The 8 mm power lead of a servo motor rises from the flat top of its body, where the frame meets the rear bracket, through a rubber bush, and something must hold that bush down and tighten it on the lead. With the lead's centre on the top face as datum, the bush has a 13.5 mm square flange 2.5 mm thick, then a cone that narrows from 13.2 to 11.6 mm at 6° a side, then a straight 11.6 mm neck up to 22 mm, with a 7.7 mm bore; the frame has two M3 threads 12 mm to either side and 1.5 mm toward the motor's front. The frame ends 2 mm behind the datum, and the rear bracket goes on from there, up to 0.2 mm lower. The encoder lead's rubber grommet begins 8.5 mm behind the datum, with a lip 1.5 mm high. What holds the bush may rise 25 mm, the frame reaches about 95 °C, and 20,000 are made a year.

I make it a gland: the two screws that hold it also pull a cone over the bush. The inner cone starts at 12.4 mm where the bush has 13.2 mm, and narrows at the same 6° to 11.4 mm. With the 8 mm lead inside, the rubber wall shrinks there from 2.75 to 2.2 mm, a fifth, and at the narrow end by about a quarter. No nut is needed.

A pocket 1.9 mm deep presses the 2.5 mm flange onto the frame and the rear bracket and seals its foot. Where the bracket lies 0.2 mm lower, 0.4 mm of the 0.6 mm squeeze is left. The pocket is 0.6 mm wider than the flange all round, so the rubber has somewhere to go. The neck is 16 mm across and 13 mm high, and the ears are 3.5 mm thick. The block at the foot is 17 mm square, so its rear edge just meets the grommet's soft lip; it can't grow that way. PBT with 30% glass holds the squeeze when warm. The hollow narrows upward, so one core forms it from the foot.

CAD program (CadQuery, mm):

```python
"""Outlet hood."""

import math
import cadquery as cq

LEAD_IN = 0.5
DRAFT = 1.5
DRAFT_PLASTIC = 1
CLEAR = {2: 2.4, 3: 3.4, 4: 4.5}  # clearance holes by thread
POWER_AT = 109
HOOD_W, HOOD_R, HOOD_BLOCK_H, HOOD_NECK_D, HOOD_H = 17, 3, 6, 16, 13
HOOD_SCREW_X, HOOD_SCREW_AT, HOOD_EAR_W, HOOD_EAR_T = 12, 107.5, 8, 3.5
BUSH_FLANGE_W = 13.5
BUSH_FLANGE_T = 2.5
BUSH_SQUEEZE = 0.6
HOOD_CONE_D = 12.4
HOOD_BORE = 11.4
CONE_ANGLE = 6


def slope(length, angle):
    return length * math.tan(math.radians(angle))


def half_section(*points):
    """Corners as (radius, z), to be revolved about the axis."""
    return cq.Workplane("XZ").polyline(points).close()


HOOD_SCREWS = [(side * HOOD_SCREW_X, POWER_AT - HOOD_SCREW_AT) for side in (-1, 1)]


def bush_flange(room):
    width = BUSH_FLANGE_W + 2 * room
    return cq.Sketch().rect(width, width).vertices().fillet(HOOD_R - 1 + room)


roof = BUSH_FLANGE_T - BUSH_SQUEEZE
throat = roof + (HOOD_CONE_D - HOOD_BORE) / slope(2, CONE_ANGLE)

hood = (
    cq.Workplane("XY")
    .placeSketch(cq.Sketch().rect(HOOD_W, HOOD_W).vertices().fillet(HOOD_R))
    .extrude(HOOD_BLOCK_H, taper=DRAFT)
    .faces(">Z")
    .edges()
    .fillet(LEAD_IN)
)
ears = (
    cq.Workplane("XY")
    .center(0, HOOD_SCREWS[0][1])
    .slot2D(2 * HOOD_SCREW_X + HOOD_EAR_W, HOOD_EAR_W)
    .extrude(HOOD_EAR_T, taper=DRAFT)
)
neck = cq.Workplane("XY").circle(HOOD_NECK_D / 2).extrude(HOOD_H, taper=DRAFT)
hood = hood.union(ears).union(neck).faces(">Z").edges().fillet(LEAD_IN)

flange_seat = cq.Workplane("XY").placeSketch(bush_flange(BUSH_SQUEEZE)).extrude(roof, taper=DRAFT)
bore = half_section(
    (0, roof),
    (HOOD_CONE_D / 2, roof),
    (HOOD_BORE / 2, throat),
    (HOOD_BORE / 2 - slope(HOOD_H - throat, DRAFT_PLASTIC), HOOD_H),
    (0, HOOD_H),
).revolve(360, (0, 0, 0), (0, 1, 0))
screw_holes = cq.Workplane("XY").pushPoints(HOOD_SCREWS).circle(CLEAR[3] / 2).extrude(HOOD_EAR_T)

result = hood.cut(flange_seat).cut(bore).cut(screw_holes)
```
